On the outside of an exoskeleton's left shin, a cover is to hold and protect the ankle's servo drive. Heights are below the knee axis with the shank set to 405 mm, and move with the shank link when its length is changed; depths are outward from the middle of the shank link.

- Shank link: 48 mm wide. Its face is at a depth of 6 mm between 200 and 285 mm, and 8 mm below that. It has 4.5 mm holes at 278 mm on the middle line, and at 371 mm, 16 mm forward, with screws coming from the limb's side.
- Upper link: 48 mm wide, at depths of 6 to 18 mm. It enters from above and reaches down to 230 mm at the shortest setting. Its clamping screws and the stop cam under them, down to 168 mm, must stay free.
- Servo drive: 44 x 72 x 22 mm, with two M3 holes 64 mm apart.
- Behind: an ankle actuator 46 mm across. Its bracket, the yoke, reaches from 231 to 267 mm and also lies on the link's outer face, with screw heads up to a depth of 21 mm.
- Below: a foot fork 39.2 mm wide, its top at 385 mm, swinging 25° and 15° about an axis at 405 mm, 30 mm forward.
- Two cables, 6 and 4 mm, arrive from the rear with plugs fitted and must be gripped.

One is needed a year.

For a single cover a mould makes no sense, and the many openings suit nylon powder printing. The PA12 shell is 2.5 mm thick, 76 mm wide, and runs from 187 to 430 mm, clear of the clamping screws. It is painted.

The servo drive hangs from two bosses inside the outer wall, with M3 inserts. Its plugs then face the link, and drive and cover come off together. Two 10 mm posts with M4 inserts reach down to the link's two different faces and take the screws from the limb's side.

A 49 mm wide opening at the top lets the upper link slide in. The rear wall is cut away up to a depth of 24 mm for the actuator and its bracket, and the lower end is cut away on a slope for the swinging fork.

At 212 mm, two flatted holes take snap-in strain relief bushings. Each is slotted to the rim, so the cover goes over cables whose plugs are already fitted. A shallow scoop marks the rear half.

CAD program (build123d, mm):

```python
"""Left shank cover, drawn from the knee axis: X runs backward, Y up, and Z outward from the middle of the shank link."""

from functools import cache
from math import cos, radians, sin
from build123d import *

HIP_Z = 965
THIGH = 440
KNEE_Z = HIP_Z - THIGH
PLATE = 12  # thickness of the upper link, and of the shank link between 200 and 285 mm
WALL = 2.5
INSERT_L, BOSS = 8, 10  # M4 heat-set insert and its boss


def mirrored(points):
    """The points and their twins at -X."""
    return [*points, *[(-p[0], *p[1:]) for p in reversed(points) if p[0]]]


STRUT_D = 46
HEEL_PIN = (42, 109)
ANKLE_LEAN = 12.5
ANKLE_REACH = 171
ANKLE_TRUNNION = (HEEL_PIN[0] + ANKLE_REACH * sin(radians(ANKLE_LEAN)), HEEL_PIN[1] + ANKLE_REACH * cos(radians(ANKLE_LEAN)))
YOKE_H = 36
SERVO_HOLES = ((0, -32), (0, 32))
COVER_DEPTH = 108
LINK_W = 48
LINK_T = 16
ANKLE_YOKE_Y = ANKLE_TRUNNION[1] - KNEE_Z
SHANK_COVER_SCREWS = {(0, -278): PLATE / 2, (-16, -371): LINK_T / 2}  # with the face that each boss stands on; both lie below the yoke
SHANK_COVER_HALF, SHANK_COVER_Y, SHANK_COVER_Z = 38, (-430, -187), (8.5, 63)
SHANK_SERVO = (-6, -326)
CORD_PLAY = 0.4
CORD_HOLES = {8: (14, 12.6, 3), 6: (12, 10.8, 2.4), 4: (8, 7.3, 1.6)}  # hole, across its flats, thickest panel
SHANK_CORDS = {6: ((SHANK_COVER_HALF, -212, 25), (1, 0, 0)), 4: ((SHANK_COVER_HALF, -212, 42), (1, 0, 0))}
BOTTOM = (Align.CENTER, Align.CENTER, Align.MIN)
TOP = (Align.CENTER, Align.CENTER, Align.MAX)


def outline(corners, plane=Plane.XY):
    """A closed sketch through corners (x, y) or (x, y, radius)."""
    with BuildSketch(plane) as sketch:
        Polygon(*[c[:2] for c in corners], align=None)
        for x, y, *radius in corners:
            if radius:
                fillet(sketch.vertices().sort_by_distance((x, y, 0))[0], radius[0])
    return sketch.sketch


def on(points, z, up=1):
    """Places for holes or screws on the face at z that looks up or down."""
    return [Location((p[0], p[1], z), (0 if up > 0 else 180, 0, 0)) for p in points]


def blind(places, d, depth):
    with Locations(*places):
        Cylinder(d / 2, depth, align=TOP, mode=Mode.SUBTRACT)


def cord_seat(cords, cord, s=1):
    """Its Y points away from the cover's rim."""
    (x, y, z), (u, v, w) = cords[cord]
    return Plane((s * x, y, z), x_dir=(-v, s * u, 0), z_dir=(s * u, v, w))


def cord_holes(cords, sizes, s=1, deep=2 * WALL):
    for cord in sizes:
        (hole, flats, panel), seat = CORD_HOLES[cord], cord_seat(cords, cord, s)
        with BuildSketch(seat) as cut:
            Circle(hole / 2)
            Rectangle(hole, flats, mode=Mode.INTERSECT)
        extrude(cut.sketch, amount=-WALL, mode=Mode.SUBTRACT)
        with Locations(seat):  # leaves through a flat, so that both barbs keep their hold
            Box(cord + CORD_PLAY, COVER_DEPTH, deep, align=(Align.CENTER, Align.MAX, Align.MAX), mode=Mode.SUBTRACT)
        if panel < WALL:
            blind([seat.offset(0.2 - panel).location], hole + 3, WALL)


def shank_skin(wall):
    half, (low, top), (base, depth) = SHANK_COVER_HALF - wall, SHANK_COVER_Y, SHANK_COVER_Z
    with BuildPart() as skin:
        extrude(outline(mirrored([(half, low + wall, half - 1), (half, top - wall, 13 - wall)]), Plane.XY.offset(base)), amount=depth - base - wall)
        fillet(skin.edges().group_by(Axis.Z)[-1], 11 - wall)
        with Locations((186, -302, depth - 5 - wall)):  # the scoop in its rear half
            Cone(178 + wall, 185 + wall, 9, align=BOTTOM, mode=Mode.SUBTRACT)
    return skin.part


@cache
def make_left_shank_cover():
    floor = SHANK_COVER_Z[1] - WALL
    servo = [(SHANK_SERVO[0] + x, SHANK_SERVO[1] + y) for x, y in SERVO_HOLES]
    with BuildPart() as cover:
        add(shank_skin(0))
        add(shank_skin(WALL), mode=Mode.SUBTRACT)
        with Locations(*on(servo, floor - 9)):
            Cylinder(4.5, 9.5, align=BOTTOM)
        blind(on(servo, floor - 9, -1), 4, 7.5)
        with Locations((0, SHANK_COVER_Y[1], 0)):  # over the upper link
            Box(LINK_W + 1, 24, 2 * (1.5 * PLATE + 0.5), mode=Mode.SUBTRACT)
        with Locations((SHANK_COVER_HALF, ANKLE_YOKE_Y + YOKE_H / 2 + 1, 0)):  # over the yoke and the actuator
            Box(24, 200, STRUT_D + 2, align=(Align.CENTER, Align.MAX, Align.CENTER), mode=Mode.SUBTRACT)
        extrude(outline([(-354, 0), (-356, 14, 6), (-402, 42, 30), (-440, 50), (-440, 0)], Plane.YZ), amount=2 * SHANK_COVER_HALF, both=True, mode=Mode.SUBTRACT)  # over the ankle fork
        for point, face in SHANK_COVER_SCREWS.items():
            with Locations(*on([point], face)):
                Cylinder(BOSS / 2, floor - face + 0.5, align=BOTTOM)
            blind(on([point], face, -1), 5, INSERT_L + 3)
        cord_holes(SHANK_CORDS, SHANK_CORDS)
    return cover.part


result = make_left_shank_cover()
```
